Job: link a guide block to the table support above it, and to the drive belt's anchor below. Datum: centre of the block's top; u along the travel, v across.

- Guide block: 34 mm wide, four M4 threads 5 mm deep on a 26 x 26 mm square. The part must sit square to its side.
- Table support: sits on top; a rebate in its underside, 60.2 mm wide and 62 mm long, takes the part. Four M4 screws come down at u ±23, v ±22, entering 6 mm.
- Belt anchor: M3 threads below, at u ±6.5, v 22.1.
- Sensor flag: below, two M3 screws from underneath at u ±4, v -23.5.
- Bumpers: 10 mm across, axis 5.5 mm above the block's top. At each end of travel the bumper's face is 29 mm from centre; allow 2 mm of overrun.
- Steady load: 50 N, up to 106 mm ahead or 85 mm to the side.
- 300 a year, under a cover.

Everything here meets on one flat plate, so I mill it from 6061 in two set-ups and anodise it. It is 62 x 60 mm, which fits the support's rebate with 0.2 mm of play across.

Thickness is 8 mm. The M4 heads for the guide block sink 4.4 mm, below the support, and 3.6 mm stays under them. An M4 x 8 screw then enters the block by 4.4 of its 5 mm.

The steady load is worst at 106 mm ahead, where 50 N gives 5.3 N m. Over screw rows 26 mm apart this is 204 N a row, about 100 N a screw.

Underneath, a ledge 40 mm long and 1.5 mm deep lies against the block's side. It squares the plate without measuring.

Each end has a notch 4 mm deep and 26 mm wide. The bumper meets the notch's floor 27 mm from centre, which gives the 2 mm of overrun. Without the notches each bumper would have to stand 4 mm further out.

The part in OpenSCAD (millimetres):

```openscad
// Y carriage.

$fn = 96;

CLEAR = [[3, 3.4], [4, 4.5]];  // ISO 273 medium
SINK_D = [[3, 6.5], [4, 7.5]];  // counterbores for ISO 4762 heads
SINK = [[3, 3.4], [4, 4.4]];
// room for the bumpers in the carriages' ends
NOTCH_DEEP = 4;
NOTCH_W = 26;
NOTCH_R = 6.2;
// ISO 12090-1 size 15
RAIL_15_WIDE = 34;
RAIL_15_BX = 26;
RAIL_15_BY = 26;
SHOULDER_H = 1.5;
BLOCK_EDGE = [40, 2];  // length and width of the datum edge under the X and Y carriages
BELT_BACK = 0.38;
CARRIAGE_T = 8;
CARRIAGE_L = 62;
ANCHOR_T = 8;
ANCHOR_SCREWS = 13;
ANCHOR_V = -BELT_BACK - ANCHOR_T / 2;
FLAG_SCREWS = [[-4, -6], [4, -6]];
Y_RUN = 26.5;
Y_FLAG_V = -29.5;
Y_CARRIAGE_W = 60;
CROWN_SCREWS = [for (u = [-23, 23], v = [-22, 22]) [u, v]];
eps = 0.01;

// The four corners of a hole pattern.
function grid(along_x, along_y) =
    [for (i = [-1, 1], j = [-1, 1]) [i * along_x / 2, j * along_y / 2]];

function span(size, centre = 0) = [centre - size / 2, centre + size / 2];

module holes(points, d) {
    for (p = points)
        translate([p[0], p[1], -eps])
            cylinder(d = d, h = CARRIAGE_T + 2 * eps);
}

module counterbored(points, m) {
    sink = lookup(m, SINK);
    holes(points, lookup(m, CLEAR));
    for (p = points)
        translate([p[0], p[1], CARRIAGE_T - sink])
            cylinder(d = lookup(m, SINK_D), h = sink + eps);
}

module bumper_notches(v, height) {
    for (u = span(CARRIAGE_L - 2 * NOTCH_DEEP + NOTCH_W))
        translate([u, v, -eps])
            linear_extrude(height + 2 * eps)
                offset(r = NOTCH_R)
                    square(NOTCH_W - 2 * NOTCH_R, center = true);
}

// The datum edge that lies against the side of a guide block at v.
module block_edge(v) {
    translate([-BLOCK_EDGE[0] / 2, v - RAIL_15_WIDE / 2 - BLOCK_EDGE[1], -SHOULDER_H])
        cube([BLOCK_EDGE[0], BLOCK_EDGE[1], SHOULDER_H + eps]);
}

module carriage() {
    difference() {
        union() {
            translate([-CARRIAGE_L / 2, -Y_CARRIAGE_W / 2, 0])
                cube([CARRIAGE_L, Y_CARRIAGE_W, CARRIAGE_T]);
            block_edge(0);
        }
        bumper_notches(0, CARRIAGE_T);
        counterbored(grid(RAIL_15_BX, RAIL_15_BY), 4);
        counterbored([for (u = span(ANCHOR_SCREWS)) [u, Y_RUN + ANCHOR_V]], 3);
        holes([for (p = FLAG_SCREWS) [p[0], Y_FLAG_V - p[1]]], 3);
        holes(CROWN_SCREWS, 4);
    }
}

carriage();
```
